On a puppet's spear arm, a small plate in front of the fist steadies the spear and looks like a sword's hand guard. It is pushed onto the forearm's tenon, 5 mm high, 3 mm wide and 3 mm long, whose centre is the datum. The spear's steel shaft, 2.4 mm thick, passes square through the plate 9 mm above the datum, and is threaded through from its front end before the spear's head goes on.

When the point is knocked sideways the shaft presses on the plate with up to about 20 N; beyond that the shaft itself bends. The shaft must not shift sideways. The game is played indoors, and 40,000 guards are needed each year.

I make the guard a 25 mm disc of 3 mm plywood, as thick as the tenon is long. Its centre is 1 mm above the tenon's, which leaves 3.25 mm of wood over the shaft's hole.

That hole is a 2.5 mm seat for the 2.4 mm shaft, in the middle of a curved slot. The slot is 2 mm wide at its ends but only 1 mm next to the seat, so the shaft cannot slip along it. The lips that hold it sideways are (2.4 - 1) x 3 = 4.2 mm² in area; 20 N on them is 4.8 MPa, which the wood should bear without crushing.

Throats of 1 mm speak for a laser, since a router would need a cutter that thin. The mortise's four sides bulge inward and crush by 0.3 mm on the tenon, and its corners stay open for a drop of epoxy.

CAD program (FreeCAD, mm):

```python
"""Guard."""

import math

import FreeCAD as App
import Part
from FreeCAD import Vector

PLY = 3
TENON_CRUSH = 0.3  # interference at a mortise's four crowns; its corners take the glue
TENON_W = 5
SPEAR_Y = 9
GUARD_D, GUARD_RISE = 25, 1
GUARD_SLOT_W, GUARD_SLOT_ARC = 2, 80
GUARD_SEAT_D, GUARD_THROAT_W, GUARD_THROAT_ARC = 2.5, 1, 52
MORTISE_BULGE = 0.4


def arc(*points):
    return Part.Arc(*points).toShape()


def plate(edges):
    """Fills a closed outline and gives it the ply's thickness, centred on z = 0."""
    face = Part.Face(Part.Wire(edges))
    face.translate(Vector(0, 0, -PLY / 2))
    return face.extrude(Vector(0, 0, PLY))


def disc(d, y):
    return Part.makeCylinder(d / 2, PLY, Vector(0, y, -PLY / 2))


def mortise():
    """Takes the forearm's tenon. Its four sides bulge inward and crush."""
    x, y = (PLY - TENON_CRUSH) / 2, (TENON_W - TENON_CRUSH) / 2
    a, b = x + MORTISE_BULGE, y + MORTISE_BULGE
    edges = []
    for way in (1, -1):
        edges.append(arc(Vector(way * a, -way * b), Vector(way * x, 0), Vector(way * a, way * b)))
        edges.append(arc(Vector(way * a, way * b), Vector(0, way * y), Vector(-way * a, way * b)))
    return plate(edges)


def arc_slot(start, stop, width):
    """A round-ended slot about the guard's centre, between two angles in degrees."""
    radius, r = SPEAR_Y - GUARD_RISE, width / 2

    def at(angle, out, along=0):
        c, s = math.cos(math.radians(angle)), math.sin(math.radians(angle))
        return Vector((radius + out) * c - along * s, GUARD_RISE + (radius + out) * s + along * c)

    middle = (start + stop) / 2
    return plate([
        arc(at(start, r), at(middle, r), at(stop, r)),
        arc(at(stop, r), at(stop, 0, r), at(stop, -r)),
        arc(at(stop, -r), at(middle, -r), at(start, -r)),
        arc(at(start, -r), at(start, 0, -r), at(start, r)),
    ])


guard = disc(GUARD_D, GUARD_RISE).cut(mortise())
end, throat = GUARD_SLOT_ARC / 2, GUARD_THROAT_ARC / 2
for start, stop, width in ((-end, -throat, GUARD_SLOT_W), (-throat, throat, GUARD_THROAT_W), (throat, end, GUARD_SLOT_W)):
    guard = guard.cut(arc_slot(90 + start, 90 + stop, width))
guard = guard.cut(disc(GUARD_SEAT_D, SPEAR_Y))

result = guard
Part.show(result)
```
